- Purpose: wipes coolant and fine grit off a rail as a guide block moves along it, and keeps grease inside.
- y from the rail's centreline, z from the block's underside, depth outward from the plastic end cap's face.
- Rail: sides at y ±22.5, top at z 30. In each flank is a groove with 45° sides, from z 1.7 and 28.3 to a waist at y ±14. The top edges have 1 mm chamfers.
- Cap: 84 mm wide, z 0 to 51, but draft takes 0.17 mm off each side by this face. Round the rail it ends there in a wall that begins 0.7 mm off the rail (0.4 on the 45° faces) and is 1.8 mm thick.
- Up to z 2.2, rubber bottom seals beside the rail take the wall's place. They end flush with the cap, and their lips run on to this seal's lip.
- A steel scraper closes the front at depth 3.6.
- A steel stiffener, 0.8 mm thick, lies on the cap and ends 3.2 mm from the rail.
- Passing through: bosses under 10 mm at y ±32, z 31, and a 13 mm neck at y 0, z 42.
- Up to 100 m/min, 0 to 70 °C.
- 40,000 a year.

The lip has to follow the rail's whole outline, grooves included, so it is moulded in one piece with the seal. NBR suits grease and coolant, and is vulcanised onto the stiffener in the mould.

The lip leans outward at 45° and is 0.85 mm thick. It presses 0.3 mm on the rail: dirt meets its edge first, and it can bend without folding. The lip starts 0.8 mm from the cap and ends at 3.1 mm, so it has 0.5 mm before the scraper. Its edge is a flat 0.3 mm wide, which moulds cleanly.

Behind the lip a bead, 0.6 mm wide and 0.5 mm high, runs round the rail. It is squeezed on the cap's wall and the bottom seals' ends, so grease can't creep out behind the seal.

The outline is drawn 0.2 mm inside the cap's full size, which leaves it 0.03 mm inside the drafted face. Holes of 10 mm fit over the bosses and centre the seal on the rail; the 13.5 mm hole clears the neck.

CAD program (CadQuery, mm):

```python
"""End seal: x is the brief's y, y its z, and z the depth from the cap's face."""

from math import sqrt
import cadquery as cq

ROOT2 = sqrt(2)
RAIL_W, RAIL_H, RAIL_FOOT = 45, 38, -8
RAIL_WAIST, RAIL_CHAMFER = 28, 1
ROLLER_D = 5
CROSS_Y, CROSS_Z = 26.5, 15  # the rail's 45-degree faces are set out from this point
TURN_R = 9.75
RACE = TURN_R - ROLLER_D / 2  # RACE + ROLLER_D is the distance from that point to the rail's 45-degree faces
CAP_W = 84
CAP_H = 51
CAP_CHAMFER = 1.8
PORT_Z = 42
END_SCREW_Y = 32
END_SCREW_Z = 31
BOSS_D = 10
SEAL_T = 3.6
SEAL_INSET = 0.2
CORNER_R = 0.8
WIPER_T, WIPER_FOOT, WIPER_REACH, WIPER_TIP, WIPER_PRESS = 1.2, 0.8, 2, 0.3, 0.3
BEAD_W, BEAD_H = 0.6, 0.5
CARRIER_T, CARRIER_INSET, CARRIER_GAP, CARRIER_PORT = 0.8, 1, 3.2, 13.5
WIPER_ROOT = WIPER_REACH - WIPER_PRESS  # from the rail
END_SCREWS = [(side * END_SCREW_Y, END_SCREW_Z) for side in (1, -1)]


def mirrored(half):
    return half + [(-x, y) for x, y in reversed(half)]


def slope(y, distance):
    """Height over CROSS_Z, at y, of a 45-degree plane that passes the point (CROSS_Y, CROSS_Z) at this distance."""
    return y - CROSS_Y + distance * ROOT2


def rail_section(gap):
    race = RACE + ROLLER_D - gap
    side, waist, top = RAIL_W / 2 + gap, RAIL_WAIST / 2 + gap, RAIL_FOOT + RAIL_H + gap
    corner = RAIL_CHAMFER + gap * (2 - ROOT2)
    return mirrored([(side, RAIL_FOOT), (side, CROSS_Z - slope(side, race)), (waist, CROSS_Z - slope(waist, race)),
                     (waist, CROSS_Z + slope(waist, race)), (side, CROSS_Z + slope(side, race)),
                     (side, top - corner), (side - corner, top)])


def end_outline(inset):
    side, top = CAP_W / 2 - inset, CAP_H - inset
    return mirrored([(side, inset), (side, top - CAP_CHAMFER), (side - CAP_CHAMFER, top)])


def plate(points, thickness, both=False):
    return cq.Workplane("XY").polyline(points).close().extrude(thickness, both=both)


def make_seal_carrier():
    return (
        plate(end_outline(CARRIER_INSET), CARRIER_T)
        .cut(plate(rail_section(CARRIER_GAP), CARRIER_T, both=True))
        .edges("|Z")
        .fillet(CORNER_R)
    )


def wiper_face(gap):
    """Wedge on the rail's section that narrows at 45 degrees from the wiper's foot."""
    height = WIPER_REACH + WIPER_TIP
    foot = [cq.Vector(x, y, WIPER_FOOT) for x, y in rail_section(gap)]
    tip = [cq.Vector(x, y, WIPER_FOOT + height) for x, y in rail_section(gap - height)]
    sides = [[foot[i - 1], foot[i], tip[i], tip[i - 1]] for i in range(len(foot))]
    faces = [cq.Face.makeFromWires(cq.Wire.makePolygon(points, close=True)) for points in [foot, tip] + sides]
    return cq.Workplane(obj=cq.Solid.makeSolid(cq.Shell.makeShell(faces)))


outline, carrier = end_outline(SEAL_INSET), make_seal_carrier()
back, front = wiper_face(WIPER_ROOT + WIPER_T), wiper_face(WIPER_ROOT)
bead, opening, edge = (rail_section(gap) for gap in (WIPER_ROOT + BEAD_W, WIPER_ROOT, -WIPER_PRESS))
screw_holes = cq.Workplane("XY").pushPoints(END_SCREWS).circle(BOSS_D / 2).extrude(SEAL_T)
port_hole = cq.Workplane("XY").center(0, PORT_Z).circle(CARRIER_PORT / 2).extrude(SEAL_T)

result = (
    plate(outline, SEAL_T)
    .union(plate(bead, -BEAD_H))  # squeezed on the cap's wall round the rail
    .cut(plate(opening, SEAL_T, both=True))
    .union(back)  # the lip leans outward and presses on the rail
    .cut(front)
    .cut(plate(edge, SEAL_T))
    .intersect(plate(outline, SEAL_T, both=True))
    .cut(carrier)
    .cut(screw_holes)
    .cut(port_hole)
)
```
